- Keeps the two ball bearings of a robot's drive wheel apart, and passes side loads between them.
- Datum: the inner bearing's face that looks towards the other bearing.
- The second bearing's facing side lies at 18 mm. Both are 60 × 78 × 10 mm, and only their outer rings turn.
- The wheel's bore is 77.98 mm. The still inner rings reach about 66 mm across.
- Side load: 350 N either way, when the wheel slides against a kerb.
- It sits in a sealed, greased hub.
- 600 pieces a year.

Only the outer rings may be touched, because they turn with the wheel and the inner rings stand still. That makes the part a thin ring, 18 mm long, turned from 6061 tube, parted off and faced to length.

Its outside is 77.9 mm. The 0.08 mm of play in the bore lets it slide in after the first bearing, yet keeps it centred. The inside is 73 mm, which clears the inner rings by about 3.5 mm all round.

Strength decides nothing here. After the chamfers each end face still has about 390 mm², so 350 N presses on it with 0.9 MPa. Aluminium is enough and cuts fast. Chamfers of 0.5 mm outside and 0.3 mm inside take off the burrs, and the outer one leads the ring into the bore. The length matters most, since it sets the gap between the bearings, so both ends are faced.

The part in build123d (millimetres):

```python
"""Wheel spacer. z runs along the axle from the tyre's middle: the datum, the inner bearing's face, lies at z = -16, and the second bearing's at z = 2."""

from build123d import *

WHEEL_BEARINGS = (-26, 2)
WHEEL_SPACER = [(73, -16, 0.3), (77.9, -16, 0.5), (77.9, WHEEL_BEARINGS[1], 0.5), (73, WHEEL_BEARINGS[1], 0.3)]


def outline(corners):
    """A polygon; a corner with a third number is rounded to that radius."""
    with BuildSketch() as shape:
        Polygon(*[c[:2] for c in corners], align=None)
        for x, y, radius in (c for c in corners if len(c) > 2):
            fillet(shape.vertices().sort_by_distance((x, y, 0))[0], radius)
    return shape.sketch


def half_section(profile):
    """The corners (radius, z) of a turned profile, with its chamfers."""
    points, corners = [Vector(p[0] / 2, p[1]) for p in profile], []
    for k, (point, given) in enumerate(zip(points, profile)):
        neighbours = (points[k - 1], points[(k + 1) % len(points)])
        corners += [point + (n - point).normalized() * given[2] for n in neighbours] if len(given) > 2 else [point]
    return [(c.X, c.Y) for c in corners]


def turned(profile, mode=Mode.ADD):
    revolve(Plane.XZ * outline(half_section(profile)), Axis.Z, mode=mode)


with BuildPart() as spacer:
    turned(WHEEL_SPACER)

result = spacer.part
```
